A patrol vehicle's camera needs a clear cover that keeps out rain and survives knocks, 200 a year. The camera tilts from 30 degrees below the horizon to straight up, about an axis 21 mm above a flat base; above that axis the camera and its yoke stay within 24.7 mm of the axis's centre, below it within 24.7 mm of the upright centre line, and the yoke stands on a 50 mm plate. The base has six M2 threads on a 62 mm circle, the first at 30 degrees from forward, and an O-ring in a groove from radius 26.7 to 28.8 mm that needs a flat face to press on.

The lens should look through the same wall at every upward angle, so the top is a half ball centred on the tilt axis, 25.5 mm in radius inside and 27 outside. That leaves 0.8 mm round the yoke. Polycarbonate takes knocks, and moulding in a polished tool gives clear faces and the flange in one piece.

Below the ball the wall widens by 0.4 mm over its 21 mm height, about 1 degree of draft, so the dome leaves the tool. The wall is 1.5 mm throughout, as is the flange.

The flange is 60 mm across. Its flat underside begins at radius 25.9, so it covers the whole O-ring groove. Six lugs, 5.6 mm across with 2.4 mm holes, put the screws outside the seal.

Polycarbonate cracks from sharp inner corners when it is knocked. So the corner where the wall meets the top of the flange has a radius of 0.8 mm, about half the wall, as do those where the lugs meet the flange's rim. At the wall it ends at radius 28.2, clear of the 4 mm screw heads, which begin at radius 29.

The model, in build123d:

```python
"""Dome."""

from build123d import *

CLEAR = {2: 2.4, 3: 3.4, 4: 4.5, 5: 5.5, 6: 6.6}  # clearance holes
BASE_D = 60
LUG_PCD = 62
LUG_D = 5.6
DOME_D = 54
DOME_WALL = 1.5
DOME_FLANGE = 1.5
DOME_LEAN = 0.4
CORNER_R = 0.8  # polycarbonate cracks from sharp inner corners
TILT_RISE = 21
CUT = Mode.SUBTRACT


def rod(d, z0, z1, mode=Mode.ADD):
    with Locations((0, 0, (z0 + z1) / 2)):
        Cylinder(d / 2, abs(z1 - z0), mode=mode)


def lugs():
    return PolarLocations(LUG_PCD / 2, 6, 30)


def dome_body(radius):
    """A half ball about the tilt axis on a wall that leans in, as draft."""
    with BuildPart() as body:
        with BuildSketch(Plane.XZ):
            with BuildLine():
                Polyline((0, TILT_RISE + radius), (0, 0), (radius + DOME_LEAN, 0), (radius, TILT_RISE))
                RadiusArc((radius, TILT_RISE), (0, TILT_RISE + radius), -radius)
            make_face()
        revolve(axis=Axis.Z)
    return body.part


with BuildPart() as dome:
    rod(BASE_D, 0, DOME_FLANGE)
    with lugs():
        rod(LUG_D, 0, DOME_FLANGE)
        rod(CLEAR[2], 0, DOME_FLANGE, CUT)
    add(dome_body(DOME_D / 2))
    add(dome_body(DOME_D / 2 - DOME_WALL), mode=CUT)
    # where the wall meets the flange's top, and where the lugs meet its rim (a seam of the rim may lie at y = 0)
    wall_foot = [e for e in dome.edges().filter_by(GeomType.CIRCLE) if 0.01 < e.radius - DOME_D / 2 < DOME_LEAN - 0.01]
    lug_corners = [e for e in dome.edges().filter_by(Axis.Z) if abs(Vector(e.center().X, e.center().Y).length - BASE_D / 2) < 1e-3 and abs(e.center().Y) > 1]
    fillet(wall_foot + lug_corners, CORNER_R)

result = dome.part
```
